- Closes the front of a servo motor round its shaft and backs the spring that preloads the bearings.
- Datum: the motor's mounting face, z to the rear.
- Flange: a recess 47.5 mm across with its seat at z = 2. Three M2 threads on a 41.5 mm circle, one at the top. The bearing's 35 mm bore opens in the seat.
- Wave washer: 27.5 mm inside, 34.5 mm outside, between z = 2 and the bearing at z = 4. It pushes forwards with up to 108 N.
- Shaft: 15 mm across, up to 5000 rpm. A circlip turns with it at z = 3 to 4, 21.5 mm across its ears.
- The machine's face may begin at z = -3.
- No rubbing seal at the shaft; keep the opening narrow. Dust and splashes, up to about 110 °C.
- Yearly need: 20,000.

The load is small: 108 N over three M2 screws is 36 N each. What matters is a flat seat and a narrow opening. A die casting in A380 gives the stepped shell in one shot; only the seating face is turned, and the holes are drilled.

The rim is 47.2 mm across and 1.5 mm thick, so it drops into the recess with 0.15 mm all round. Its rear face is flat from 27 mm outwards, which carries the whole width of the wave washer.

Inside that, the cap is hollow up to z = 0, so it stands 3 mm clear of the turning circlip. The front rises in two steps, 36 and 30 mm across, and ends at z = -2, which leaves 1 mm to the machine's face.

The shaft's hole is 16 mm: a gap of 0.5 mm all round. It slows dirt but does not seal, so the bearing behind it needs its own seals.

The model, in OpenSCAD:

```openscad
// Bearing cap. Backs the front bearing's wave washer and closes the pilot, with a narrow gap round the shaft.
//
// The model's z = 0 is the front of the rim, 0.5 mm behind the mounting face; z points to the rear and Y up.
// The values named _AT are counted from the mounting face.

$fn = 180;
eps = 0.01;

CLEAR = 2.4;  // M2

function polar(r, angle) = [r * cos(angle), r * sin(angle)];
function circle_of(r, count, start = 0) = [for (k = [0 : count - 1]) polar(r, start + 360 * k / count)];

// the black cap inside the pilot
CAP_AT = 0.5;
CAP_D = 47.2;
BOSS_D = 36;
BOSS_AT = -1.5;
CROWN_D = 30;
CROWN_AT = -2;
SHAFT_HOLE = 16;
CAP_SCREWS = circle_of(20.75, 3, 90);
CAP_T = 1.5;
CAP_WALL = 2;
CAP_BORE = 27;

function unit(v) = v / norm(v);

// The arc of radius r that rounds the corner p between its neighbours a and b.
function arc(a, p, b, r, steps = 16) =
    let (
        u = unit(a - p),
        v = unit(b - p),
        half = acos(u * v) / 2,
        centre = p + unit(u + v) * r / sin(half),
        from = p + u * r / tan(half) - centre,
        start = atan2(from[1], from[0]),
        sweep = sign(cross(-u, v)) * (180 - 2 * half)
    )
    [for (i = [0 : steps]) centre + polar(r, start + sweep * i / steps)];

// A polygon; a point [u, v, size] is rounded.
module outline(points) {
    n = len(points);
    xy = [for (p = points) [p[0], p[1]]];
    polygon([
        for (i = [0 : n - 1])
            each len(points[i]) == 3
                ? arc(xy[(i + n - 1) % n], xy[i], xy[(i + 1) % n], points[i][2])
                : [xy[i]]
    ]);
}

module circles(places, d) {
    for (place = places)
        translate(place)
            circle(d = d);
}

boss = BOSS_AT - CAP_AT;
crown = CROWN_AT - CAP_AT;
inside = CROWN_AT - CAP_AT + CAP_WALL;

module cap() {
    difference() {
        rotate_extrude()
            outline([
                [SHAFT_HOLE / 2, crown],
                [CROWN_D / 2, crown],
                [CROWN_D / 2 + 0.5, boss],
                [BOSS_D / 2 - 0.2, boss, 1],
                [BOSS_D / 2, 0, 0.6],
                [CAP_D / 2 - 0.1, 0],
                [CAP_D / 2, CAP_T],
                [CAP_BORE / 2, CAP_T],
                [CAP_BORE / 2 - 0.2, inside, 1],
                [SHAFT_HOLE / 2, inside]
            ]);
        translate([0, 0, -eps])
            linear_extrude(CAP_T + 2 * eps)
                circles(CAP_SCREWS, CLEAR);
    }
}

cap();
```
